- Fixed base of a harvesting robot's arm. It holds the first joint upright; 60 a year.
- Datum: the top of the plate below. The plate has four M8 threads on a 140 mm circle, at 45° to the axes. Two 6 mm dowels stand 9 mm proud on the same circle, at 0° and 180°; their distance may be 0.1 mm out.
- The joint drops in from above. Its flange, 106 mm across, seats at 172.5 mm. Below it come a spigot of 89.92 mm and a body that hangs 85 mm down. It has eight M4 screws on a 98 mm circle, which reach 8 mm below the seat.
- A rubber lip of the turning link runs at 56 mm radius on the foot's top face, at 185 mm.
- A deck with a foam seal closes round a diameter of 116 mm, from 175 to 178 mm.
- Cables rise through the middle.
- Loads: 220 N m of tilt in motion, 184 N m about the axis.
- Humid greenhouse, spray water.

The foot is a hollow column with a flange. At 60 a year a cored sand casting in A356 gives that shape without a die, and only the working faces are milled.

The wall is 4.5 mm at the top. There 220 N m makes 220,000 / (π x 55.75² x 4.5) = 5 MPa, so pouring decides it. The outside flares from 116 to 122 mm toward the bottom while the bore stays straight. This thickens the wall to 7.5 mm just above the flange, where the moment is largest.

The flange is 160 mm across and 10 mm thick, with four 9 mm holes. One dowel enters a reamed hole of 6.02 mm and locates the foot. The other enters a radial slot of 6.05 x 8 mm, which only sets the angle, so an error in the dowels' distance can't jam it.

Inside, a ring 9 mm thick carries the joint. It has a 90 mm bore for the spigot and eight M4 threads, of which the screws use 8 mm, twice their diameter.

The part in OpenSCAD (millimetres):

```openscad
// Foot.

$fn = 192;

SHOULDER_HEIGHT = 341.5;
SHOULDER_LENGTH = 152;
WALL = 4.5;
FOOT_D = 160;
FOOT_FLANGE = 10;
FOOT_PCD = 140;
FOOT_FLARE = 3;
// one dowel locates the foot in a reamed hole, and the other clocks it in this radial slot
FOOT_SLOT_LENGTH = 8;
FOOT_SLOT_WIDTH = 6.05;
FOOT_HEIGHT = SHOULDER_HEIGHT - SHOULDER_LENGTH;
SEAM = 4.5;
SEAT = -17;
SEAT_RING = 9;

// The joint that sits in the foot
r = 116 / 2;
screws = 8;
flange_r = r - 5;
mount_r = r - 9;
spigot_r = r - 13;

SCREW_D = 4;
CLEAR_D = 9;
REAMED_D = 6.02;
ROOM_CHAMFER = 1.5;
SEAT_CHAMFER = 0.4;
eps = 0.2;

module foot_outside() {
    polygon([
        [0, 0],
        [FOOT_D / 2, 0],
        [FOOT_D / 2, FOOT_FLANGE],
        [r + FOOT_FLARE, FOOT_FLANGE],
        [r + FOOT_FLARE, FOOT_FLANGE + 6],
        [r, 70],
        [r, FOOT_HEIGHT - SEAM],
        [0, FOOT_HEIGHT - SEAM]
    ]);
}

module foot_room() {
    room_r = r - WALL;
    top = FOOT_HEIGHT + SEAT - SEAT_RING;
    polygon([
        [-eps, -eps],
        [room_r, -eps],
        [room_r, top - ROOM_CHAMFER],
        [room_r - ROOM_CHAMFER, top],
        [-eps, top]
    ]);
}

module seat_bore() {
    low = SEAT - SEAT_RING - 1;
    polygon([
        [-eps, low],
        [spigot_r, low],
        [spigot_r, SEAT - SEAT_CHAMFER],
        [spigot_r + SEAT_CHAMFER, SEAT],
        [flange_r + 0.3, SEAT],
        [flange_r + 0.3, 0],
        [-eps, 0]
    ]);
}

module foot_holes() {
    for (k = [0 : 3])
        rotate([0, 0, 45 + 90 * k])
            translate([FOOT_PCD / 2, 0, -eps])
                cylinder(d = CLEAR_D, h = FOOT_FLANGE + 2 * eps);
    translate([FOOT_PCD / 2, 0, -eps])
        cylinder(d = REAMED_D, h = FOOT_FLANGE + 2 * eps);
}

module foot_slot() {
    travel = (FOOT_SLOT_LENGTH - FOOT_SLOT_WIDTH) / 2;
    translate([-FOOT_PCD / 2, 0, -eps])
        linear_extrude(FOOT_FLANGE + 2 * eps)
            hull()
                for (x = [-travel, travel])
                    translate([x, 0])
                        circle(d = FOOT_SLOT_WIDTH);
}

module seat_holes() {
    for (k = [0 : screws - 1])
        rotate([0, 0, (180 + 360 * k) / screws])
            translate([mount_r, 0, SEAT - SEAT_RING - eps])
                cylinder(d = SCREW_D, h = SEAT_RING + 2 * eps);
}

difference() {
    rotate_extrude()
        difference() {
            foot_outside();
            foot_room();
            translate([0, FOOT_HEIGHT]) seat_bore();
        }
    foot_slot();
    foot_holes();
    translate([0, 0, FOOT_HEIGHT]) seat_holes();
}
```
